- One of two landing skids under a 40 kg crop-spraying drone; 100 a year.
- Datum: the ground below the craft's centre; x forward, y outboard, z up. Everything is symmetrical fore and aft.
- Above, each end lies in two split seats, 18 mm in bore and 9 mm thick, with their axis at z 294.8 and turned 56.5° from x. The seats' centres are at (218.6, 109.7) and (191.0, 68.0), and mirrored aft.
- Below, two rubber feet push on, 17.6 mm in bore and 26 mm outside. They run from x 216 to 298 and mirrored aft, at y 243 and z 13.
- The feet must slide on from the skid's ends.
- Worst landing: one skid takes the whole weight, 196 N at each leg.
- Wet crop, fertiliser and grit.

Seats and feet both ask for an 18 mm round bar or tube, and the feet must travel along it. One bent tube, with no welded joint in their way, does it all: 6061, 1.2 mm wall, bent in the softer T4 temper, then aged to T6 and powder coated.

All four bends have a 45 mm radius, 2.5 diameters. That radius places the corners. The upper bend starts about 6 mm outside the seat, so the seats grip straight tube. The lower legs aim at x 368, which leaves the rail straight to x 300, just past the feet at 298.

A foot's middle lies about 134 mm sideways from the seat's edge. 196 N there gives 26 N·m, or about 105 MPa in a tube of 250 mm³ section modulus. T6 yields near 275.

Being the same fore and aft, one shape serves both sides, turned by 180°.

CAD program (build123d, mm):

```python
"""Skid."""

import math
from functools import cache
from build123d import *

CORNERS = [(1, -1), (1, 1), (-1, 1), (-1, -1)]  # front right, front left, rear left, rear right
MOTOR_X, MOTOR_Y, ARM_Z = 510, 550, 335
ARM_ANGLE, ARM_LENGTH = 56.5, 521  # from the nose; motor axis to the frame's corner
ARM_COS, ARM_SIN = math.cos(math.radians(ARM_ANGLE)), math.sin(math.radians(ARM_ANGLE))
ROOT_X, ROOT_Y = MOTOR_X - ARM_LENGTH * ARM_COS, MOTOR_Y - ARM_LENGTH * ARM_SIN
BOTTOM_SKIN = 1.2
FRAME_GAP = 54
DECK_Z = ARM_Z - FRAME_GAP / 2
UNDER_Z = DECK_Z - BOTTOM_SKIN
CLAMP_STATIONS = (7, 57)  # in from the corner
STUB_END = ARM_LENGTH + CLAMP_STATIONS[1] + 5
SKID_D, SKID_WALL, SKID_BEND, SKID_KNEE, SKID_X, SKID_Y = 18, 1.2, 45, 30, 368, 243
FOOT_D = 26
SKID_CLAMP = 12
LEG_Z = UNDER_Z - SKID_CLAMP


def on_arm(inward, across=0):
    """The four points that lie so far in from the frame's corners."""
    x, y = ROOT_X - inward * ARM_COS - across * ARM_SIN, ROOT_Y - inward * ARM_SIN + across * ARM_COS
    return [(i * x, j * y) for i, j in CORNERS]


def skid_corners():
    """The corners of the left skid's centre line."""
    front = [(*on_arm(STUB_END - ARM_LENGTH)[1], LEG_Z), (*on_arm(-SKID_KNEE)[1], LEG_Z), (SKID_X, SKID_Y, FOOT_D / 2)]
    return front + [(-x, y, z) for x, y, z in front[::-1]]


def bent_line(corners, radius):
    """Straights and arcs through corners in space: (start, middle of the arc or None, end)."""
    corners = [Vector(p) for p in corners]
    runs, here = [], corners[0]
    for a, b, c in zip(corners, corners[1:], corners[2:]):
        u, v = (b - a).normalized(), (c - b).normalized()
        half = math.radians(u.get_angle(v)) / 2
        start, end = b - u * radius * math.tan(half), b + v * radius * math.tan(half)
        runs += [(here, None, start), (start, b + (v - u).normalized() * radius * (1 / math.cos(half) - 1), end)]
        here = end
    return runs + [(here, None, corners[-1])]


def bent_tube(corners, radius, d, bore=0):
    with BuildPart() as bent:
        with BuildLine() as path:
            for start, middle, end in bent_line(corners, radius):
                Line(start, end) if middle is None else ThreePointArc(start, middle, end)
        with BuildSketch(Plane(origin=corners[0], z_dir=Vector(corners[1]) - Vector(corners[0]))):
            Circle(d / 2)
            if bore:
                Circle(bore / 2, mode=Mode.SUBTRACT)
        sweep(path=path.wire())
    return bent.part


@cache
def make_skid():
    return bent_tube(skid_corners(), SKID_BEND, SKID_D, SKID_D - 2 * SKID_WALL)


result = make_skid()
```
